A prosthetic seat slides on a hollow strut of aluminium 6061-T6 and is locked by one M6 x 16 screw from outside. The strut's walls are only 1.6 mm, so the screw needs something to hold it. That is your part.

The strut is 10 mm thick. Across its width the limb's side is hollow, with a 60 mm radius. A 9 mm reamed hole goes through both walls; webs stand 6 mm to either side of its middle. The seat's slider moves over the outer face, so nothing may stand out there. On the limb's side there is 3.3 mm before the seat's padding. The screw's tip ends 7.6 mm below the outer face.

The seat is tested with 2,490 N along the strut, and its locking ribs can push the screw outward with as much again. The screw is loosened at fittings for years, in sweat. 300 a year.

Two loads matter: the pull on the screw, and the push along the strut. A flange on the limb's side takes the first, a thick shank in both walls the second.

The shank is 9.04 mm for the 9 mm hole, so it is pressed in and doesn't turn with the screw. A shank 9.8 mm long with a 0.5 mm lead-in would bear on 1.6 mm of the inner wall and on 0.5 mm of the outer one: 2,490 / (9 x 2.1) = 132 MPa if both shared evenly. But the load comes from outside, so by the lever the outer wall takes at least all of it: 2,490 / (9 x 0.5) = 553 MPa, and 6061-T6 yields in bearing at about 390. Such a shank would crush the outer wall's hole under the test load. So this one is 10.2 mm long, and its lead-in only 0.2 mm. It bears on 1.2 mm of the outer wall. The ribs push 3.7 mm outside the outer face, so 4.7 mm from the middle of this bearing, and the bearings in the two walls lie 8.2 mm apart. The outer wall then takes up to 2,490 x (1 + 4.7 / 8.2) = 3,920 N, and 3,920 / (9 x 1.2) = 363 MPa. That is only 7% below yield; how much the screw's lever really adds is to be tested under the full load.

The flange is 14 mm across and 2.5 thick. On the hollow face its rim touches first, so it stands 0.4 mm off in the middle and takes 2.9 of the 3.3 mm. The shank is 10.2 long and so ends 0.2 mm below the outer face in the middle, and just under 0.1 mm at the sides, where the face curves away: clear of the slider. The M6 thread runs right through, and the screw fills 7.4 mm of it.

It is turned from 420 stainless steel, whose thread outlasts one cut in aluminium.

CAD program (build123d, mm):

```python
"""Seat nut. z = 0 is the flange's face against the strut's limb side; +z points to the strut's outer face, which lies at z = 10.4."""

from build123d import *

SEAT_STRUT_T = 10
SEAT_NUT_D = 9


def turned(*profile):
    """A round piece from its half section (radius, height)."""
    with BuildPart() as piece:
        with BuildSketch(Plane.XZ):
            Polygon(*profile, align=None)
        revolve(axis=Axis.Z)
    return piece.part


shank = SEAT_NUT_D / 2 + 0.02

result = turned((3, -2.5), (6.5, -2.5), (7, -2), (7, 0), (shank, 0), (shank, SEAT_STRUT_T), (shank - 0.2, SEAT_STRUT_T + 0.2), (3, SEAT_STRUT_T + 0.2))  # a short lead-in: the outer wall bears on what lies below it
```
